This disc spins a mower's three swinging blades at 3,000 rpm. Heights are above ground at the middle setting.

It bolts up against a hub face at z 60: spigot 15 mm across and 2 mm deep, three M4 threads on a 30 mm circle at 60, 180 and 300°. The hub's flange above is 42 mm across.

The blades are 0.6 mm thick, with their undersides at z 55. They pivot on M4 shoulder screws at 63.5 mm radius, at 0, 120 and 240°, reaching 26 mm outward and 9 mm inward, 18 mm wide. Each pulls out with about 18 N and must fold back freely when it hits something.

A fixed shield lies above, with ribs down to z 68.7. Its collar, 30 to 32.2 mm in radius, reaches down to z 63.7. Keep grass from winding onto the shaft. Wet, with stones. 20,000 a year.

The disc must be light, tough against stones and balanced. Moulded glass-filled nylon gives that in one piece, with everything repeated every 120°.

The plate is 3 mm thick and 148 mm across. A blade folded right back lies within 73.1 mm radius, so the disc covers it. Nine ribs and a rim 5 mm high stiffen the plate on top and leave the underside smooth for the grass.

Each blade pivots on an 11 mm boss whose lower face is at z 55.8, 0.2 mm above the blade, so it swings freely. A 5 mm hole, 8 mm deep, takes a threaded insert, because blades are changed often and nylon threads would wear.

Against winding grass, a collar of 34 mm inner radius rises to z 67. It overlaps the shield's collar by 3.3 mm with a gap of about 2 mm, and together they form a labyrinth.

The model, in build123d:

```python
"""Disc."""

import math
from build123d import *

CUT_LOW = 30
CUT_HIGH = 80
CUT_Z = (CUT_LOW + CUT_HIGH) / 2
BLADE = (35, 18, 0.6)
BLADE_R = 63.5
DISC_R = 74
DISC_Z = 57
DISC_PCD = 30
DISC_HUB_Z = 60


def circle(r, count, start=0, x=0, y=0):
    return [polar(r, start + k * 360 / count, x, y) for k in range(count)]


def polar(r, angle, x=0, y=0):
    return x + r * math.cos(math.radians(angle)), y + r * math.sin(math.radians(angle))


def outline(corners, grow=0):
    """A closed wire of lines and corner arcs, grown outward."""
    points = [Vector(*c[:2]) for c in corners]
    sense = math.copysign(1, sum(a.cross(b).Z for a, b in zip(points, points[1:] + points[:1])))
    turns = []
    for k, corner in enumerate(corners):
        a, b = (points[k] - points[k - 1]).normalized(), (points[(k + 1) % len(points)] - points[k]).normalized()
        tip = points[k] + (a + b).cross(Vector(0, 0, sense)) * (grow / (1 + a.dot(b)))
        r = max(corner[2] + grow * sense * math.copysign(1, a.cross(b).Z), 0.3) if corner[2:] and corner[2] else 0
        half = math.acos(max(-1, min(1, a.dot(b)))) / 2
        turns.append([tip - a * r * math.tan(half), tip + (b - a).normalized() * r * (1 / math.cos(half) - 1), tip + b * r * math.tan(half)] if r else [tip])
    edges = []
    for turn, following in zip(turns, turns[1:] + turns[:1]):
        edges += [Edge.make_three_point_arc(*turn)] if len(turn) > 1 else []
        edges.append(Edge.make_line(turn[-1], following[0]))
    return Wire(edges)


def tan(angle):
    return math.tan(math.radians(angle))


def prism(corners, z0, z1, draft=1, grow=0, on=Plane.XY):
    """An outline at z0, drawn to z1 and leaning in by its draft."""
    if not draft:
        return Solid.extrude(Face(on.offset(z0) * outline(corners, grow)), on.z_dir * (z1 - z0))
    straight = prism(corners, z0, z1, 0, grow, on)
    sides = [face for face in straight.faces() if abs(face.normal_at().dot(on.z_dir)) < 0.5]
    return straight.draft(sides, on.offset(z0), draft * math.copysign(1, z1 - z0))


def peg(x, y, z0, z1, d, draft=1, on=Plane.XY):
    """A round boss or hole, d across at z0, leaning in toward z1."""
    base = Plane(on.from_local_coords((x, y, z0)), x_dir=on.x_dir, z_dir=on.z_dir * math.copysign(1, z1 - z0))
    return Solid.make_cone(d / 2, d / 2 - abs(z1 - z0) * tan(draft), abs(z1 - z0), base) if draft else Solid.make_cylinder(d / 2, abs(z1 - z0), base)


def rib(a, b, z0, z1, t=2, on=Plane.XY):
    """A rib from a to b, t thick at its root z0."""
    a, b = Vector(*a), Vector(*b)
    side = Vector(0, 0, 1).cross(b - a).normalized() * t / 2
    return prism([(p.X, p.Y) for p in (a - side, b - side, b + side, a + side)], z0, z1, 0.6, on=on)


BLADE_PIVOTS = circle(BLADE_R, 3, 0)

top, pad = DISC_HUB_Z, CUT_Z + BLADE[2] + 0.2
profile = [(7.6, DISC_Z), (DISC_R, DISC_Z), (DISC_R - 0.2, top + 5), (DISC_R - 2.2, top + 5), (DISC_R - 2.4, top), (36.2, top), (36, top + 7), (34.2, top + 7), (34, top), (7.6, top)]
with BuildPart() as disc:
    with BuildSketch(Plane.XZ):
        Polygon(*profile, align=None)
    revolve(axis=Axis.Z)
    add([rib(polar(35, a), polar(DISC_R - 1.2, a), top - 1, top + 4) for a in range(0, 360, 40)])
    add([peg(x, y, DISC_Z, z, 11) for x, y in BLADE_PIVOTS for z in (pad, top + 6)])
    add([peg(x, y, pad, pad + 8, 5, 0) for x, y in BLADE_PIVOTS] + [peg(x, y, DISC_Z - 1, top + 1, 4.5, 0) for x, y in circle(DISC_PCD / 2, 3, 60)], mode=Mode.SUBTRACT)

result = disc.part
```
